- Turns a motor shaft's rotation into the 8 mm stroke of a diaphragm pump's connecting rod.
- Datum: the shaft's axis and its shoulder, which is 17 mm across.
- Shaft: 12 mm, with a parallel key 4 mm wide that stands to 7.5 mm from the axis. The key starts 2 mm beyond the shoulder and runs past this part.
- Rod bearing 6005: bore 25 mm, inner ring 32 mm outside, 12 mm wide. It lies from 5 to 17 mm beyond the shoulder.
- A flat keeper presses on the inner ring's far side. An end screw clamps the whole stack against the shoulder with about 6 kN.
- The counterweight hangs opposite the key, so the throw must point toward the key.
- Load: 400 N along the rod at 1,400 rpm, for up to eight hours at a stretch.
- 4,000 a year, two in each pump.

An 8 mm stroke needs a 4 mm throw. The part is two round steps on an axis 4 mm from the bore, so I turn it from free-cutting steel 11SMnPb30, broach the keyway, grind the journal and blacken it.

- **Journal, 25.015 mm:** the rod's load keeps its direction while the inner ring turns, so a loose ring would creep. This fit is tight by 0.015 mm.
- **Journal length, 11.7 mm:** 0.3 mm shorter than the bearing, so the keeper clamps the ring and not the journal's end.
- **Flange, 30 × 5 mm:** it sets the bearing's place and stays inside the inner ring's 32 mm.
- **Bore:** on the thin side 12.5 − 4 − 6 = 2.5 mm of steel is left. The keyway lies on the thick side, as the counterweight asks, with 8.7 mm over it.
- **Key:** 400 × 4/6 = 267 N, over about 1.5 × 12.7 mm, gives 14 MPa.

A 0.5 mm chamfer at the bore's inner mouth leads it onto the shaft.

The part in build123d (millimetres):

```python
"""Eccentric."""

from build123d import *

EDGE = 0.3
THROW = 4
BEARING_W = 12
SHAFT_D = 12
KEY_W = 4
KEYWAY_TO = 7.8
SHAFT_LEAD = 0.5
FLANGE_D = 30
FLANGE_T = 5
JOURNAL_D = 25.015
UP = (Align.CENTER, Align.CENTER, Align.MIN)


def turned(*profile):
    """A solid of revolution about z, from its (radius, z) corners."""
    with BuildPart() as body:
        with BuildSketch(Plane.XZ):
            Polygon(*profile, align=None)
        revolve(axis=Axis.Z)
    return body.part


def keyed_bore(play):
    with BuildSketch() as bore:
        Circle(SHAFT_D / 2 + play)
        Rectangle(KEYWAY_TO + play, KEY_W + 2 * play, align=(Align.MIN, Align.CENTER))
    return bore.sketch


def eccentric_profile():
    flange, journal, end = FLANGE_D / 2, JOURNAL_D / 2, FLANGE_T + BEARING_W - EDGE  # short of the bearing, which the keeper clamps
    return (0, 0), (flange - EDGE, 0), (flange, EDGE), (flange, FLANGE_T), (journal, FLANGE_T), (journal, end - 1), (journal - EDGE, end), (0, end)


with BuildPart() as eccentric:
    with Locations((THROW, 0)):
        add(turned(*eccentric_profile()))
    extrude(keyed_bore(0), amount=FLANGE_T + BEARING_W, mode=Mode.SUBTRACT)
    Cone(SHAFT_D / 2 + SHAFT_LEAD, 0, SHAFT_D / 2 + SHAFT_LEAD, align=UP, mode=Mode.SUBTRACT)

result = eccentric.part
```
